Between the motor and the strain wave gear of a robot joint, this piece carries the motor shaft's front bearing and keeps gear grease out of the motor. Taking the motor housing's front face as zero and the gear side as positive, the housing has an 85.08 mm bore, the gear's fixed ring seats at +3 mm with an 88 mm register 2 mm deep, both are 114 mm across with ten M5 screws passing on a 104 mm circle (eight at 45° from 22.5°, two at 90° and 270°), the 25 x 37 x 7 bearing has its front face at -2 mm, a 25 x 32 x 4 shaft seal sits in front of it, the windings begin at -10 mm with a 45 mm bore, and turning gear parts begin at +5.2 mm. A spring presses the bearing forward with 230 N, the gear's 261 N m peak reaction crosses the clamped faces, and 800 are needed a year.

Bearing, seal, motor and gear must share one axis, so the shield is a disc turned in 6061-T6 with a register on each side. The screws clamp its 3 mm rim between housing and gear, so the gear's torque crosses it as friction and the rim needs no strength of its own.

Inside the rim the web is 7 mm thick. A hub 43 mm across reaches back to -9 mm and holds the bearing over its full width, 1 mm clear of the windings. The outer ring slides in its 37.01 mm seat, so that the spring can press it against the shoulder in front.

The seal's pocket opens toward the gear and is 5 mm deep for a 4 mm seal. A 1.5 mm lip parts it from the bearing. The front face ends at +4.5 mm, which leaves 0.7 mm to the turning gear. The shield is anodised.

The model, in CadQuery:

```python
"""Large bearing shield. The motor housing's front face, the brief's zero, lies here at z = 7, and the gear side is +Z."""

import math
import cadquery as cq

CLEARANCE = {2: 2.4, 2.5: 2.9, 3: 3.4, 4: 4.5, 5: 5.5, 6: 6.6}
FIT = 0.02                # radial play of a pilot
LEAD_IN = 0.5
BEARING_W = 7
SHIELD_T = 3
SPIGOT_H = 1.5
CASE_ANGLES = (90, 270)
RING_ANGLES = tuple(22.5 + 45 * k for k in range(8))

flange_r, flange_t, bolt_r, screw = 57, 7, 52, 5
flex_r, stator_r, shaft_r = 41, 42.5, 12.5
bearing_r, seal_r = 18.5, 16
spline_z = flange_t + SHIELD_T
bearing_z = flange_t - 2 - BEARING_W


def polar(r, degrees):
    return (r * math.cos(math.radians(degrees)), r * math.sin(math.radians(degrees)))


top, spigot, hub, seat = spline_z + SPIGOT_H, flex_r + 3 - FIT, bearing_r + 3, bearing_z + BEARING_W
shield_outline = [
    (seal_r + LEAD_IN, top),
    (spigot - LEAD_IN, top),
    (spigot, top - LEAD_IN),
    (spigot, spline_z),
    (flange_r - 0.3, spline_z),
    (flange_r, spline_z - 0.3),
    (flange_r, flange_t + 0.3),
    (flange_r - 0.3, flange_t),
    (stator_r + FIT, flange_t),
    (stator_r + FIT, flange_t - 2),
    (stator_r - LEAD_IN, flange_t - 2.5),
    (hub, flange_t - 2.5),
    (hub, bearing_z + 0.5),
    (hub - 0.5, bearing_z),
    (bearing_r + LEAD_IN, bearing_z),
    (bearing_r + 0.005, bearing_z + LEAD_IN),
    (bearing_r + 0.005, seat),
    (shaft_r + 2.5, seat),
    (shaft_r + 2.5, top - 5),
    (seal_r, top - 5),
    (seal_r, top - LEAD_IN),
]

shield = (
    cq.Workplane("XZ")
    .polyline(shield_outline)
    .close()
    .revolve(360, (0, 0, 0), (0, 1, 0))
    .copyWorkplane(cq.Workplane("XY", origin=(0, 0, spline_z)))
    .pushPoints([polar(bolt_r, a) for a in RING_ANGLES + CASE_ANGLES])
    .hole(CLEARANCE[screw])
)

result = shield
```
